Design the ring that anchors the fixed end of a metal bellows in a dry vacuum pump. The bellows holds the moving scroll at its correct angle, so the ring must sit centred and at a set angle.

From the bulkhead's front face and the shaft's axis:
- Bulkhead: a flat seat 120 mm across round a 74 mm pilot that reaches 11.5 mm forward and tapers beyond. The ring slides on from the front, out of sight.
- A 4 mm pin stands 5 mm proud at the top, 41.5 mm from the axis.
- Six M5 screws come through the bulkhead from behind, on an 83 mm circle from 0°, and reach 6 mm past its face. They also hold a bearing retainer that is pushed aft with 1,200 N.
- A 100 x 2.5 mm O-ring seals the joint; the bulkhead has no groove.
- The 316L bellows, 116 mm outside and 96 inside, is welded on at its outer edge, 9.5 mm ahead of the seat.
- Air inside, vacuum and water vapour outside.
- Quantity: 3,000 a year.

The screws come from behind, because the scroll hides the front of this joint. The ring therefore carries the threads, and at 8 mm thick it takes the full 6 mm of screw. It is turned from 304 tube, which can be welded to the bellows.

The retainer's thrust adds 1,200 / 6 = 200 N to each screw. It pulls the ring toward the bulkhead, so it does not open the seal.

The O-ring's groove is 1.9 mm deep, which squeezes a 2.5 mm cord by 24%. All screw holes and the pin hole lie inside it, on the air side, and need no seals of their own.

A 74.1 mm bore centres the ring on the pilot. Its rear edge is opened by 0.8 mm over a length of 1.4, since the fitter cannot see it enter. One reamed hole of 4.02 mm then finds the pin and sets the angle.

On the front, a lip 2 mm wide and 1.5 mm high gives the laser a thin edge to weld to the plies.

The part in build123d (millimetres):

```python
"""Bellows rear flange. z runs aft along the shaft's axis from the ring's front face: the bulkhead's seat is at z = 8, and the pump's top is at -y."""

from math import cos, radians, sin, tan
from build123d import *

DOWEL_FIT = 0.02
BELLOWS_RING = 100
RING_W = 3.3
RING_DEEP = 1.9
PILOT_D = 74
WELD_LIP = (117, 113, 1.5)
REAR_RING = (WELD_LIP[0], PILOT_D + 0.1, 8, 41.5)
TIMING_D = 4


def polar(r, angle):
    return r * cos(radians(angle)), r * sin(radians(angle))


def ring_of(r, count, start=0):
    return [polar(r, start + 360 * i / count) for i in range(count)]


def slope(angle):
    return tan(radians(angle))


def outline(points):
    """A face from corners (x, y) or (x, y, radius)."""
    face = Face(Wire.make_polygon([p[:2] for p in points]))
    for x, y, r in (p for p in points if len(p) > 2):
        face = face.fillet_2d(r, [face.vertices().sort_by_distance((x, y, 0))[0]])
    return face if face.normal_at().Z > 0 else -face


def spin(points, plane=Plane.XZ, mode=Mode.ADD):
    """Revolves a profile of (radius, length) about the plane's upright axis."""
    revolve(plane * outline(points), Axis(plane.origin, plane.y_dir), mode=mode)


def holes(places, along, d, depth, point=False):
    profile = [(0, 0), (d / 2, 0), (d / 2, depth), (0, depth + point * d / 2 * slope(20))]
    tool = Solid.revolve(Plane.XZ * outline(profile), 360, Axis.Z)
    add([Plane(p, z_dir=along) * tool for p in places], mode=Mode.SUBTRACT)


def groove(at, along, bore, width, depth):
    """An O-ring groove in a face."""
    plane = Plane(at, z_dir=along)
    add(Solid.make_cylinder(bore / 2 + width, depth, plane) - Solid.make_cylinder(bore / 2, depth, plane), mode=Mode.SUBTRACT)


def at_z(places, z):
    return [(x, y, z) for x, y in places]


UP = (0, 0, 1)
DOWN = (0, 0, -1)
REAR_BOLTS = ring_of(REAR_RING[3], 6)
REAR_PIN = polar(REAR_RING[3], 90)


def tube(outside, bore, length, places=(), d=0):
    with BuildPart() as part:
        spin([(bore / 2, 0), (outside / 2, 0), (outside / 2, length), (bore / 2, length)])
        if places:
            holes(at_z(places, 0), UP, d, length)
    return part.part


def mirrored(places):
    """Places on the pump's section, for a piece whose z runs to the rear."""
    return [(x, -z) for x, z in places]


PILOT_LEAD = [(REAR_RING[1] / 2 + 0.8, REAR_RING[2]), (REAR_RING[1] / 2, REAR_RING[2] - 1.4)]

with BuildPart() as part:
    add([tube(*REAR_RING[:3], REAR_BOLTS, 5), Pos(0, 0, -WELD_LIP[2]) * tube(*WELD_LIP)])
    spin([(0, REAR_RING[2]), *PILOT_LEAD, (0, PILOT_LEAD[-1][1])], mode=Mode.SUBTRACT)
    holes(at_z(mirrored([REAR_PIN]), 0), UP, TIMING_D + DOWEL_FIT, REAR_RING[2])
    groove((0, 0, REAR_RING[2]), DOWN, BELLOWS_RING, RING_W, RING_DEEP)

result = part.part
```
